A 12 V power supply in a massage bed's cabinet can only be screwed from underneath, yet the technician has to take it off its tray from above. Design the piece that goes between them.

The supply weighs 340 g. Its base is 97 × 129 mm, with four M3 threads at ±38.5 across and ±52.5 along from its centre. They are only 2 mm deep, and a longer screw would reach the electronics. The 3 mm tray has M4 threads on the centreline at ±70.5 along, and 10 mm holes under the supply's four threads. There is room for 83 mm each way along and 60 mm each way across. Dry indoor air; 150 a year.

The supply is screwed to a flat plate on the bench, and the plate is then screwed to the tray from above. The plate is as wide as the supply, 97 mm, and 155 mm long, so it sticks out 13 mm at each end. The M4 holes sit there, their centres 6 mm from the supply's base, where a driver reaches them.

The thickness follows from the shallow threads. An M3 × 4 screw through 2.5 mm leaves 1.5 mm in the thread and cannot touch bottom. Three turns are enough for 340 g on four screws. The screw heads hang below the plate in the tray's 10 mm holes, so the plate lies flat.

It is laser cut from galvanised sheet, which needs no coating in dry air. There are no bends. Holes are 3.4 and 4.5 mm, and the corners have 5 mm radii.

The part in FreeCAD (millimetres):

```python
"""Computer supply carrier."""

import FreeCAD as App
import Part
from FreeCAD import Vector

wide, long = 97, 129  # length across, length along
m, across, along = 3, 38.5, 52.5  # its base's threads, their half pitches
CARRIER_T = 2.5
UNIT_EAR = 12
CLEAR = {3: 3.4, 4: 4.5}


def supply_screws():
    return [(a * across, b * along) for a in (-1, 1) for b in (-1, 1)]


def carrier():
    """A supply is screwed to it from below, and comes off the tray with it from above."""
    length = long + 2 * (UNIT_EAR + 1)
    plate = Part.makeBox(wide, length, CARRIER_T, Vector(-wide / 2, -length / 2, 0))
    plate = plate.makeFillet(5, [e for e in plate.Edges if e.BoundBox.ZLength > CARRIER_T / 2])

    cuts = [(x, y, CLEAR[m]) for x, y in supply_screws()]
    cuts += [(0, side * (long + UNIT_EAR) / 2, CLEAR[4]) for side in (-1, 1)]
    return plate.cut([Part.makeCylinder(d / 2, CARRIER_T + 2, Vector(x, y, -1)) for x, y, d in cuts])


result = carrier()
Part.show(result)
```
